A radiator cap's shell has to turn while the seals below it stand still. This part is the pivot, and it holds the stack together. Heights run from the shell's inner face, positive toward the radiator.

- Shell: floor from -0.8 to 0, with a 7.2 mm hole; it needs about 0.2 mm of end play. Outside the floor is a recess 1.6 mm deep and about 9 mm across its flat, which must hide the part.
- Spring disc: 0 to 0.2, hole 5.6 mm. It must be backed at 0.
- Rubber gasket: 1.5 mm thick when free, bore 5 mm, to be sealed on this part and squeezed to 1.2 mm.
- Bell: 0.5 mm sheet with a 4.1 mm hole, its near face at 1.4.
- Pull when the valve is tugged by hand: 50 N.
- Coolant reaches it at up to 130 °C. 500,000 a year.

The neighbours sit on three steps of one cold-headed 304 stainless rivet, which is annealed so that its tail can be rolled over.

The 7 mm journal is 1.0 mm long, which gives the 0.8 mm floor its 0.2 mm of end play. Its end backs the spring disc. The 5.4 mm shank stretches the gasket's bore by 8% and ends 1.4 mm from the datum. The bell is riveted hard against that end, so the shank's length sets the gasket's squeeze, whatever the force of the rolling tool.

The head is 8.6 mm across and 1.3 mm high, so it stays 0.1 mm below the shell's top. The tenon fills the bell's 4.1 mm hole. The hollow tail, set to 5.4 mm across and 0.6 mm high, holds the bell: 50 N over π × 4.1 × 0.6 = 7.7 mm² is a shear of 6.5 MPa.

The part in CadQuery (millimetres):

```python
"""Centre rivet. The journal's step backs the spring disc, and the shank's length sets the upper gasket's squeeze.

The solid's z = 0 is the head's face toward the shell's floor, and z runs toward the radiator: the shell's inner face,
the brief's datum, is at z = 1.0. The names that end in _Z are heights from the shell's top.
"""

import cadquery as cq

SHELL_T = 0.8
RECESS_H = 1.6
RIVET_HEAD_D, RIVET_HEAD_H, RIVET_R = 8.6, 1.3, 0.3
JOURNAL_D, SHANK_D, RIVET_PLAY = 7, 5.4, 0.2  # the play of shell and spring disc in their holes, and the shell's end play
TENON_D = 4.1
TAIL_D, TAIL_H, TAIL_BORE = 5.4, 0.6, 2.4  # semi-tubular
DISC_T = 0.2  # level when free: the neck's rim bends it back over the recess, 0.75 at about 80 N
UPPER_T = 1.5
UPPER_SQUEEZE = 0.3
BELL_T = 0.5
RIVET_Z = RECESS_H - RIVET_PLAY
DISC_Z = RECESS_H + SHELL_T
UPPER_Z = DISC_Z + DISC_T
RIM_Z = UPPER_Z + UPPER_T
BELL_Z = RIM_Z - UPPER_SQUEEZE
JOURNAL_END, SHANK_END, GRIP = DISC_Z - RIVET_Z, BELL_Z - RIVET_Z, BELL_Z + BELL_T - RIVET_Z

result = (
    cq.Workplane("XY")
    .circle(RIVET_HEAD_D / 2)
    .extrude(-RIVET_HEAD_H)
    .faces(">Z").workplane()
    .circle(JOURNAL_D / 2)
    .extrude(JOURNAL_END)
    .faces(">Z").workplane()
    .circle(SHANK_D / 2)
    .extrude(SHANK_END - JOURNAL_END)
    .faces(">Z").workplane()
    .circle(TENON_D / 2)
    .extrude(GRIP - SHANK_END)
    .faces(">Z").workplane()
    .circle(TAIL_D / 2)
    .circle(TAIL_BORE / 2)
    .extrude(TAIL_H)
    .faces("<Z or >Z").edges()
    .fillet(RIVET_R)
)
```
